Each toy has three identical small gearboxes; this closes one. Datum: output shaft axis at the split, z into the lid.

- Output gear: 14.1 mm radius inside, up to z = 7.5; its 15.2 mm journal comes out through the lid and takes 95 N sideways.
- Wheel pin: 2 mm, at (16.8, 0), ending at z = 10. It must not escape. Its wheel has a radius of 12.5. The pin also carries a pinion, 3.8 mm in radius, up to z = 7.5, with a gate scar on that end 1.7 mm from the pin's axis.
- Motor: 20 mm wide, 15 thick, axis along y at x = 32, from y = -12 to -44, with a 6 mm nose. Its shaft carries a worm, 7.4 mm across, up to y = 4; its two leads leave at the far end, at x = 25 and 39.
- Other half: 2.2 mm screws from that side at (9.6, 16.2) and (15.5, -17.2).
- Mounting posts: 6 mm, at (-7, -20) and (32, -52.5), ends at z = 1.8, for 2.9 mm screws. One of the three gearboxes has its posts on the other side.
- A 2 mm setting pin must reach the gear at radius 10.2, at 90°, 180° or 240°.
- Gear distances must come right without adjustment. 150,000 a year.

At 150,000 a year one mould should serve all three places, so the lid carries all three setting holes and each gearbox uses its own. It is an ABS shell with 1.6 mm walls, 9.3 mm deep, whose outline follows gear, wheel and motor.

The output journal runs in a plain hole of 15.4 mm. 95 N on 15.2 × 1.6 mm is 4 MPa, which greased plastic can take at this slow pace.

Location does the adjusting. Two spigots of 3.6 mm enter the other half at its screws, and each mounting ear has a seat 1 mm deep that fits over a post on this side, so the screws only clamp.

The pin ends in a blind hole under a small raised boss and is shut in. A recess 0.5 mm deep runs round that hole. Two ribs hold the motor's flat side at 7.52 mm, and a wall with half of a 6.1 mm hole takes its nose.

The part in FreeCAD (millimetres):

```python
"""Gear case lid."""

import FreeCAD as App
import Part
from FreeCAD import Vector
from math import acos, asin, atan2, cos, degrees, hypot, radians, sin, sqrt, tan

DRAFT = 1
FINE_DRAFT = 0.6
CLEAR = 3.2
BOSS = 6
SMALL_PILOT = 1.7  # for thread-forming screws of 2.2
SEAT, SEAT_PLAY = 1, 0.1  # what sets a gear mesh is located by a boss or spigot in a seat this deep
WORM_M = 0.5
FINE_M = 0.6
WORM_D = 6.4
WORM_WHEEL = 48
FINE_PINION = 10
SPUR = 46
PINION_GATE_R, GATE_SUNK, PIN_FROM, PIN_L, PIN_BOSS = 1.7, 0.5, -8, 18, 2
WHEEL_X = FINE_M * (FINE_PINION + SPUR) / 2
WORM_X = WHEEL_X + (WORM_M * WORM_WHEEL + WORM_D) / 2
CASE_HALF = 9.3
CASE_WALL = 1.6
CASE_CORNER = 2.6
HAIR = 0.002  # the radius from which the walls' inside corners widen upward
EAR_T = 1.8
MOTOR_Y = -12
MOTOR_L = 32
CASE_EARS, CASE_SCREWS = [(-7, -20), (WORM_X, MOTOR_Y - MOTOR_L - 8.5)], [(9.6, 16.2), (15.5, -17.2)]
OUTPUT_JOURNAL = 15.2
OUTPUT_TIMING = (0, 90, 150)
SETTING_R = 10.2
SETTING_PIN = 2


def polar(r, angle):
    return r * cos(radians(angle)), r * sin(radians(angle))


def slope(angle):
    return tan(radians(angle))


def rect(x0, x1, y0, y1):
    return [(x0, y0), (x1, y0), (x1, y1), (x0, y1)]


def joined(runs):
    """A closed wire through runs of one point (a corner) or three (an arc)."""
    edges = []
    for run, following in zip(runs, runs[1:] + runs[:1]):
        if len(run) == 3:
            edges.append(Part.Arc(*run).toShape())
        if run[-1].distanceToPoint(following[0]) > 1e-6:
            edges.append(Part.LineSegment(run[-1], following[0]).toShape())
    return Part.Wire(edges)


def outline(corners, inset, z):
    """A wire through convex corners (x, y) or (x, y, radius), set in by inset."""
    if sum(a[0] * b[1] - b[0] * a[1] for a, b in zip(corners, corners[1:] + corners[:1])) < 0:
        corners = corners[::-1]
    points, runs = [Vector(c[0], c[1], z) for c in corners], []
    for k, corner in enumerate(points):
        before = (corner - points[k - 1]).normalize()
        after = (points[(k + 1) % len(points)] - corner).normalize()
        inward, bend = Vector(-before.y - after.y, before.x + after.x, 0), before.getAngle(after)
        point = corner + inward * (inset / (1 + before.dot(after)))
        if len(corners[k]) < 3:
            runs.append([point])
            continue
        radius = corners[k][2] - inset
        reach, bulge = radius * tan(bend / 2), radius / cos(bend / 2) - radius
        runs.append([point - before * reach, point + (after - before).normalize() * bulge, point + after * reach])
    return joined(runs)


def block(corners, z0, z1, draft=DRAFT):
    """An outline at z0, extruded to z1; it narrows on the way by the draft."""
    return Part.makeLoft([outline(corners, 0, z0), outline(corners, abs(z1 - z0) * slope(draft), z1)], True, True)


def post(places, d, z0, z1, draft=0):
    """Round posts or holes, d across at z0; they narrow toward z1 by the draft."""
    height, way = abs(z1 - z0), Vector(0, 0, 1 if z1 > z0 else -1)
    if draft:
        return [Part.makeCone(d / 2, d / 2 - height * slope(draft), height, Vector(x, y, z0), way) for x, y in places]
    return [Part.makeCylinder(d / 2, height, Vector(x, y, z0), way) for x, y in places]


def seats(places, d, z0, z1):
    """Seats that locate bosses or spigots d across, from their floor at z0."""
    return post(places, d + SEAT_PLAY, z0, z1, -3)


def case_plan(inset, lean, z):
    """The case's outline, set in by inset; its walls have leant in by lean at z."""
    spur = FINE_M * SPUR / 2 + 2.5 - inset
    wheel = WORM_M * WORM_WHEEL / 2 + 2.5 - inset
    corner = CASE_CORNER - inset
    left, right = WORM_X - 11.9, WORM_X + 11.9
    bottom, top = MOTOR_Y - MOTOR_L - 3.9, MOTOR_Y + 2.1

    # Where the rounds about the spur gear and the worm wheel cross
    px = (spur**2 - wheel**2 + WHEEL_X**2) / (2 * WHEEL_X)
    py = sqrt(spur**2 - px**2)
    spur_turn, wheel_turn = degrees(atan2(py, px)), degrees(atan2(py, px - WHEEL_X))

    # Where the worm's box leaves the wheel's round, above and below
    ty = 6.2 - inset
    tx = WHEEL_X + sqrt(wheel**2 - ty**2)
    t_turn = degrees(asin(ty / wheel))
    cx, cy = WHEEL_X + CASE_CORNER, MOTOR_Y - 4 + CASE_CORNER
    qx, qy = WHEEL_X + inset, -sqrt(wheel**2 - inset**2)
    q_wheel, q_corner = 360 + degrees(atan2(qy, inset)), 180
    if qy < cy:  # on the box's rounded corner
        apart = hypot(cx - WHEEL_X, cy)
        q_wheel = 360 + degrees(atan2(cy, cx - WHEEL_X) - acos((wheel**2 - corner**2 + apart**2) / (2 * apart * wheel)))
        qx, qy = polar(wheel, q_wheel)
        qx += WHEEL_X
        q_corner = 360 + degrees(atan2(qy - cy, qx - cx))

    # Arcs by centre, radius and the outward direction at either end; inside corners have no radius yet
    arcs = [
        (left + CASE_CORNER, bottom + CASE_CORNER, corner, 180, 270),
        (right - CASE_CORNER, bottom + CASE_CORNER, corner, 270, 360),
        (right - CASE_CORNER, top - CASE_CORNER, corner, 0, 90),
        (WORM_X + 6.8 - inset, top - inset, 0, 90, 0),
        (WORM_X + 6.8 - CASE_CORNER, 6.2 - CASE_CORNER, corner, 0, 90),
        (tx, ty, 0, 90, t_turn),
        (WHEEL_X, 0, wheel, t_turn, wheel_turn),
        (px, py, 0, wheel_turn, spur_turn),
        (0, 0, spur, spur_turn, 360 - spur_turn),
        (px, -py, 0, 360 - spur_turn, 360 - wheel_turn),
        (WHEEL_X, 0, wheel, 360 - wheel_turn, q_wheel),
        (qx, qy, 0, q_wheel, q_corner),
        (cx, cy, corner, q_corner, 270),
        (left + inset, MOTOR_Y - 4 + inset, 0, 270, 180),
    ]
    runs = []
    for x, y, r, start, end in arcs:
        runs.append([Vector(x, y, z) + Vector(*polar(r - lean, turn), 0) for turn in (start, (start + end) / 2, end)])
    return joined(runs)


def case_body(inset=0):
    height = CASE_HALF - inset
    body = Part.makeLoft([case_plan(inset, HAIR, 0), case_plan(inset, height * slope(FINE_DRAFT), height)], True, True)
    rim = [e for e in body.Edges if e.CenterOfMass.z > height - 0.01]
    return body.makeFillet(CASE_WALL / 2 if inset else CASE_WALL, rim)


CASE_SPIGOT = 3.6


def pin_seat():
    """The lid's blind hole, which shuts the wheel pin in, with its lead-in, and a recess in which the scar of the pinion's gate runs free."""
    floor, top = CASE_HALF - CASE_WALL, PIN_FROM + PIN_L + 0.3
    sunk = floor + GATE_SUNK
    profile = [(0, floor), (PINION_GATE_R + 0.9, floor), (PINION_GATE_R + 0.7, sunk), (1.35, sunk), (1.05, sunk + 0.3), (1.05, top), (0, top), (0, floor)]
    face = Part.Face(Part.makePolygon([Vector(WHEEL_X + r, 0, z) for r, z in profile]))
    return face.revolve(Vector(WHEEL_X, 0, 0), Vector(0, 0, 1), 360)


floor, motor_end = CASE_HALF - CASE_WALL, MOTOR_Y - MOTOR_L

tabs = []
for (x, y), root in zip(CASE_EARS, (-11, motor_end - 2)):
    tabs.append(block([(x - 4.2, root), (x - 4.2, y - 4.2, 4), (x + 4.2, y - 4.2, 4), (x + 4.2, root)], 0, EAR_T + SEAT, 0))
for x, y in CASE_SCREWS:
    end = y + (2.8 if y > 0 else -2.8)
    tabs.append(block([(x - 2.8, y * 0.6), (x - 2.8, end, 2.7), (x + 2.8, end, 2.7), (x + 2.8, y * 0.6)], 0, 6))
case = case_body().fuse(tabs).cut(case_body(CASE_WALL))

# The ears seat on their posts, and the lid's spigots in the case
case = case.cut(seats(CASE_EARS, BOSS, EAR_T, EAR_T + SEAT))
case = case.cut(post(CASE_EARS, CLEAR, 0, EAR_T))
case = case.fuse(post(CASE_SCREWS, CASE_SPIGOT, 0, 0.1 - SEAT, 3))
case = case.cut(post(CASE_SCREWS, SMALL_PILOT, -SEAT, 7))

# Motor cradle and ways for its leads
cradle = block(rect(WORM_X - 5.2, WORM_X + 6, MOTOR_Y + 0.1, MOTOR_Y + 1.6), floor + 0.5, 0, FINE_DRAFT)
cradle = cradle.cut(Part.makeCylinder(6.1 / 2, 3, Vector(WORM_X, MOTOR_Y, 0), Vector(0, 1, 0)))
ribs = [block(rect(WORM_X - 6, WORM_X + 6, y - 0.7, y + 0.7), 7.52, floor + 0.5, 0) for y in (MOTOR_Y - 5, motor_end + 5)]
case = case.fuse([cradle] + ribs)
case = case.cut([Part.makeCylinder(2.2 / 2, 4, Vector(WORM_X + x, motor_end - 5, 0), Vector(0, 1, 0)) for x in (-7, 7)])

case = case.cut(post([(0, 0)], OUTPUT_JOURNAL + 0.2, floor, CASE_HALF))
case = case.cut(post([polar(SETTING_R, 90 + turn) for turn in OUTPUT_TIMING], SETTING_PIN + 0.1, floor, CASE_HALF))
case = case.fuse(post([(WHEEL_X, 0)], 5.4, CASE_HALF, CASE_HALF + PIN_BOSS, 5))
case = case.cut(pin_seat())

result = case.removeSplitter()
Part.show(result)
```
